Two equal pulleys link a servo motor to a ball screw at 1:1. z = 0 is the front face.

- Belt: T5, 20 wide, running from z = 4 to 24; 30 teeth a pulley
- Clamping cone inside: 34.5 mm at z = 0, 4° a side, narrowing toward z = 25; it is drawn in with 11 kN, friction about 0.12
- Front flange ring: steel, 40 bore, 3 thick, 52 outside, pressed on at z = 0
- Spacer hub, 50 mm across, bears on the rear face at z = 25
- Torque 4.6 N m, reversing often, up to 3,000 rpm; little backlash wanted
- Must come off its cone after years, from the rear, with the hub removed
- 4,000 a year

T5 toothed bar in 6061 already has the teeth, so I saw off blanks and turn them. Flange seat and taper are cut in one chucking and run true together. The bar has the narrow low-backlash tooth gap, which suits constant reversing.

The pulley is 46.9 mm over its teeth and 25 long. The front 3 mm are turned down to 40.05 for the flange ring, and 22 mm of teeth remain for the 20 mm belt.

The cone decides the wall. 11 kN wedges it out with 11 / tan(10.8°) = 58 kN, about 24 MPa on the taper. The weakest section is under the flange seat, 2.78 mm, where 24 × 17.2 / 2.78 gives about 150 MPa, safe in 6061-T6 even without the steel ring's help.

Such a taper sticks, so three M3 holes in the rear face, on a 38 mm circle, take a puller.

The model, in CadQuery:

```python
"""Pulley."""

import math
import cadquery as cq

TAP_DRILL = {3: 2.5, 4: 3.3, 5: 4.2, 6: 5, 8: 6.8}
PITCH = {3: 0.5, 4: 0.7, 5: 0.8, 6: 1, 8: 1.25}
TEETH = 30
PULLEY_D = 46.9
PULLEY_L = 25
GAP_W, GAP_DEPTH, GAP_ANGLE, GAP_TIP_R, GAP_ROOT_R = 2.96, 1.25, 50, 0.6, 0.4  # T5 tooth gap to DIN 7721-2, the low-backlash form SE
PULLER_THREAD, PULLER_THREAD_L, PULLER_PCD, PULLER_HOLES = 3, 8, 38, 3  # under the hub: they take the screws of a puller
FLANGE_BORE = 40
FLANGE_L = 3
FLANGE_PRESS = 0.05
SEAT_CHAMFER = 0.4
TAPER_BIG = 34.5
TAPER_SMALL = 31


def slope(length, angle):
    return length * math.tan(math.radians(angle))


def turned(points):
    """A solid turned about z from its (radius, z) outline."""
    return cq.Workplane("XZ").polyline(points).close().revolve(360, (0, 0, 0), (0, 1, 0))


def tapped(d, z, length):
    """A tapped hole down from z: the thread at its major diameter, then the tap drill with its point."""
    drilled = length + 3 * PITCH[d]
    core = TAP_DRILL[d]
    rows = [(0, 0), (d, 0), (d, length), (core, length), (core, drilled), (0, drilled + slope(core / 2, 20))]
    return turned([(dia / 2, z - deep) for dia, deep in rows])


def toothed_bar():
    """T5 toothed bar, with a tooth on +x."""
    mouth = math.sqrt(PULLEY_D**2 - GAP_W**2) / 2
    floor = PULLEY_D / 2 - GAP_DEPTH
    corners = [
        (r, side * (GAP_W / 2 + slope(r - mouth, GAP_ANGLE / 2)))
        for r, side in ((floor, -1), (mouth + 0.5, -1), (mouth + 0.5, 1), (floor, 1))
    ]
    gap = cq.Workplane("XY").polyline(corners).close().extrude(PULLEY_L).val()
    gaps = cq.Workplane("XY").polarArray(0, 180 / TEETH, 360, TEETH).eachpoint(lambda loc: gap.moved(loc))

    def radius(edge):
        return math.hypot(edge.Center().x, edge.Center().y)

    bar = cq.Workplane("XY").circle(PULLEY_D / 2).extrude(PULLEY_L).cut(gaps)
    bar = bar.edges("|Z").filter(lambda e: radius(e) < floor + GAP_DEPTH / 2).fillet(GAP_ROOT_R)
    return (
        bar.edges("|Z")
        .filter(lambda e: abs(radius(e) - PULLEY_D / 2) < 0.001 and abs(e.Center().y) > 0.1)
        .fillet(GAP_TIP_R)
    )


seat_r = (FLANGE_BORE + FLANGE_PRESS) / 2
outline = turned(
    [
        (TAPER_BIG / 2, 0),
        (seat_r - SEAT_CHAMFER, 0),
        (seat_r, SEAT_CHAMFER),
        (seat_r, FLANGE_L),
        ((PULLEY_D + 1) / 2, FLANGE_L),
        ((PULLEY_D + 1) / 2, PULLEY_L),
        (TAPER_SMALL / 2, PULLEY_L),
    ]
)

puller_hole = tapped(PULLER_THREAD, PULLEY_L, PULLER_THREAD_L).val()
puller_holes = (
    cq.Workplane("XY")
    .polarArray(PULLER_PCD / 2, 0, 360, PULLER_HOLES)
    .eachpoint(lambda loc: puller_hole.moved(loc))
)

result = toothed_bar().intersect(outline).cut(puller_holes)
```
